Two drawers, one above the other, must never be open together. Design the lever between them that blocks one while the other is out.

Datum: its pivot, a fixed sleeve 8 mm in diameter and 3 mm long, standing on a bracket level with an upright's face, under a 12 mm washer. A second such sleeve, 46 mm in front at the same height, can limit the swing.

Each drawer carries a strip 12 mm high, 5.1 to 13.1 mm from the upright's face. The lower strip's track is its top, 22.5 mm below the pivot. The upper strip's track is its underside, 39.5 mm above. With the drawers shut, each strip starts 66 mm in front of the pivot, with a 45° ramp that reaches the track at 54 mm. The drawers' fronts end 78 mm in front. At full stroke each strip still reaches 64 mm in front.

The lever returns by its own weight. Allow for a 100 N tug on a blocked drawer. 3,000 a year.

The lever has two noses of 4 mm radius, almost one above the other, so the vertical part of a blocked pull passes nearly straight from strip to strip. The pivot takes the rest. At rest the lower nose hangs 7 mm into the lower strip's path. The 45° ramp lifts it, a turn of about 6°, and the upper nose rises in front of the upper strip. With the upper drawer out, only 1.5 mm is free above that nose, so the lever cannot rise and the lower drawer stays shut.

Both noses lie well in front of the pivot, and their weight brings the lever back. A curved slot round the second sleeve limits the swing to 7.5°.

It is moulded in PA6, which slides on the strips without grease. The shape is a shallow tray 10 mm deep with 2.5 mm floor and walls and 1° of draft. The floor turns on the 3 mm sleeves with 0.5 mm of play under the washers.

The model, in CadQuery:

```python
"""Shuttle. Lifted by the middle drawer's strip, it stands in the way of the top one's; under the top one's strip it can't rise. z is its pivot."""

from math import cos, degrees, radians, sin
import cadquery as cq

HEIGHT = 600
CASTOR_H = 55  # floor to shell
FRONT_T, FRONT_INSET, FRONT_GAP = 18, 4.5, 2
TOP_H, MIDDLE_H = 128, 123
FRONT_Z = [HEIGHT - FRONT_INSET - TOP_H, HEIGHT - FRONT_INSET - TOP_H - FRONT_GAP - MIDDLE_H, CASTOR_H + FRONT_INSET]
BOX_UP = [8.5, 8.5, 14.5]  # floor above the front's lower edge
BOX_Z = [z + up for z, up in zip(FRONT_Z, BOX_UP)]
SLIDE_H = 35
SLIDE_UP = [36, 36, 175]  # above the drawer's floor
BUMPER_H = 3
FRAME_Y = FRONT_T + BUMPER_H  # front face of sill and uprights
FRAME_W = 48
SLEEVE_D = 8
PLAY = 0.3
DRAFT = 1
LUG_Y = FRAME_Y + FRAME_W + 3
BAR_Y = LUG_Y + 9
BAR_W = 30
BAR_GUIDE_Y = BAR_Y + BAR_W / 2
CAM_H = 12
CAM_RISE = 7
CAM_CLEAR = 1.5
CAM_UP = [SLIDE_UP[0] + s * (SLIDE_H / 2 + 2 + CAM_H / 2) for s in (-1, 1)]  # below the top drawer's slide, above the middle one's
SHUTTLE_T, SHUTTLE_W, NOSE_R, NOSE_H, TAIL = 2.5, 10, 4, 10, 9
SHUTTLE_Z, SHUTTLE_GUIDE_Y, SHUTTLE_SWING = 441, 50, 7.5  # it rocks on a sleeve at BAR_GUIDE_Y; a second one, in a slot, limits the swing

front, arm = FRONT_T + 2 + NOSE_R - BAR_GUIDE_Y, BAR_GUIDE_Y - SHUTTLE_GUIDE_Y
low = BOX_Z[1] + CAM_UP[1] + CAM_H / 2 - CAM_RISE + NOSE_R - SHUTTLE_Z  # centres of the two noses
high = BOX_Z[0] + CAM_UP[0] - CAM_H / 2 - CAM_CLEAR - NOSE_R - SHUTTLE_Z
nose, spare = front + CAM_RISE, degrees(PLAY / arm)  # the lower nose's front slope leads a refitted drawer in
corners = [(front, high), (front, low + CAM_RISE), (nose, low), (nose + NOSE_H, low + NOSE_H), (TAIL, -TAIL), (TAIL, TAIL), (front + NOSE_H, high - NOSE_H)]

outline = (
    cq.Sketch()
    .polygon([*corners, corners[0]])
    .vertices(cq.selectors.BoxSelector((nose + 1, low - 1, -1), (0, high + 1, 1)))
    .fillet(2 * NOSE_R)  # the noses' roots
    .reset()
    .wires()
    .val()
)


def prism(grow, height, taper):
    return cq.Workplane("XY").add(outline).toPending().offset2D(grow).extrude(height, taper=taper)


def polar(radius, angle):
    return radius * cos(radians(angle)), radius * sin(radians(angle))


# a shallow tray
tray = prism(NOSE_R - SHUTTLE_T, SHUTTLE_W - SHUTTLE_T, -DRAFT).translate((0, 0, SHUTTLE_T))
shuttle = prism(NOSE_R, SHUTTLE_W, DRAFT).cut(tray)
shuttle = shuttle.faces("|Z").faces("<Z[1]").edges().fillet(SHUTTLE_T / 3)

slot_r = SLEEVE_D / 2 + PLAY
start, middle, end = 180 + spare, 180 + SHUTTLE_SWING / 2, 180 + SHUTTLE_SWING - spare
guides = (
    cq.Workplane("XY")
    .moveTo(*polar(arm + slot_r, start))
    .threePointArc(polar(arm + slot_r, middle), polar(arm + slot_r, end))
    .tangentArcPoint(polar(arm - slot_r, end), relative=False)
    .threePointArc(polar(arm - slot_r, middle), polar(arm - slot_r, start))
    .tangentArcPoint(polar(arm + slot_r, start), relative=False)
    .close()
    .moveTo(0, 0)
    .circle((SLEEVE_D + PLAY) / 2)
    .extrude(SHUTTLE_T)
)

result = shuttle.cut(guides)
```
